A friction clutch in an outdoor handwheel slips at 5 to 5.5 N m. This part presses on the outer of its two friction rings, carries half the torque to the hub, and must follow the ring as it wears by 0.5 mm.

- Hub: a square 11 mm across flats, its corners rounded to 13.96 mm diameter.
- Friction ring: 14.2 mm bore, 34 mm outside, bonded to the wheel.
- Other side: a disc spring, 28 mm across, pushes with 630 N at its outer edge through a shim ring 30 mm across.
- Room: 38 mm across. From friction ring to cap there are 3.3 mm, of which the spring takes 1.3 and the shim, chosen at assembly, a part.

Rain can reach the clutch. 3,000 a year.

The plate has to slide along the hub yet turn with it. A squared hole does both, so spring and cap carry no torque. It measures 11.2 mm across flats and 14.2 mm across its rounded corners, 0.2 mm more than the hub's nominal sizes, which lets the plate follow wear without jamming.

Half of 5.5 N m, shared by four flats with a lever of about 4 mm, is 2,750 / 16 = 170 N on each.

An outside diameter of 35 mm covers the whole 34 mm friction ring and clears the 38 mm recess. The spring presses at a radius of 14 mm, directly over the ring, so the plate is squeezed more than bent and 1.5 mm of thickness serves. That leaves 0.5 mm for the shim.

Stainless 304 keeps the friction face free of rust. Cold-rolled sheet is already flat and smooth, so laser cutting and deburring finish the part.

The part in FreeCAD (millimetres):

```python
"""Pressure plate. It slides on the slip hub's square, so that spring, cap and screw carry no torque"""

import FreeCAD as App
import Part
from FreeCAD import Vector

FLATS = 8
FLATS_D = 10
SLIP_D = 14
SLIP_SQUARE = 11
SLIP_FACE_D = 35
PRESSURE_SHEET = 1.5
PRESSURE_PLAY = 0.2


def flatted_hole(count, height, z=0, across=FLATS, d=FLATS_D):
    """A round hole with two or four flats."""
    width = across if count == 4 else 2 * d
    cylinder = Part.makeCylinder(d / 2, height, Vector(0, 0, z))
    box = Part.makeBox(width, across, height, Vector(-width / 2, -across / 2, z))
    return cylinder.common(box)


disc = Part.makeCylinder(SLIP_FACE_D / 2, PRESSURE_SHEET)
disc = disc.cut(flatted_hole(4, PRESSURE_SHEET, across=SLIP_SQUARE + PRESSURE_PLAY, d=SLIP_D + PRESSURE_PLAY))

result = disc
Part.show(result)
```
